- Common earth conductor across the base of a three-bay switchgear unit. The tank's earth lead, the cable screens of each bay and the station earth all meet on it.
- Datum: the unit's middle, x to the right.
- M12 bolts come forward through the bays' rear sheets, on one level line: x = -415 (tank), -335, 0 and 335 (screens), 255 (station). The bar lies flat against those sheets.
- It goes in from the side, once the base is riveted together, through slots in the bay walls, each 14 mm deep and 36 mm high.
- The outer walls are 996 mm apart inside.
- Current: none in service. An earth fault brings 25 kA for 1 s, from the tank's bolt to the station's.
- Lugs are taken off and refitted over 30 years in an unheated kiosk.
- Quantity: 600 a year.

Copper bar of 30 × 5 mm has 150 mm², so the fault current runs at 25,000 / 150 = 167 A/mm² for its one second. It is a stock section, drawn with 1 mm rounded edges, so the part needs only sawing to length, five holes drilled in a jig, and tin plating. Tin keeps its contact faces from oxidising.

The bar stays straight and plain because it must slide through the 14 × 36 mm slots after the base has been riveted together. At 970 mm it ends 13 mm short of each outer wall.

The holes are 13.5 mm, clearance for M12, on the middle line. They are the weak point: (30 - 13.5) × 5 = 82 mm² remains, which means about 300 A/mm² beside a hole. The narrow place is short, and the full section on either side draws heat from it, but the 1 s rating has to be proved by test.

The part in FreeCAD (millimetres):

```python
"""Earth bar."""

import FreeCAD as App
import Part
from FreeCAD import Vector

CELL_PITCH = 335
CELL_X = (-CELL_PITCH, 0, CELL_PITCH)
CLEAR = {3: 3.4, 4: 4.5, 5: 5.5, 6: 6.6, 8: 9, 10: 11, 12: 13.5}  # clearance holes by thread
EARTH_BAR = (970, 30, 5)
EARTH_BOLT_U = -80
EARTH_BOLT_X, TANK_BOLT_X = (*CELL_X, CELL_X[2] + EARTH_BOLT_U), CELL_X[0] + EARTH_BOLT_U  # for each bay's screens and the station; for the tank


length, wide, thick = EARTH_BAR
bar = Part.makeBox(length, thick, wide, Vector(-length / 2, -thick, -wide / 2))
bar = bar.makeFillet(1, [e for e in bar.Edges if abs(e.Length - length) < 1e-6])
holes = [
    Part.makeCylinder(CLEAR[12] / 2, thick, Vector(x, -thick, 0), Vector(0, 1, 0))
    for x in (*EARTH_BOLT_X, TANK_BOLT_X)
]
bar = bar.cut(holes)

result = bar
Part.show(result)
```
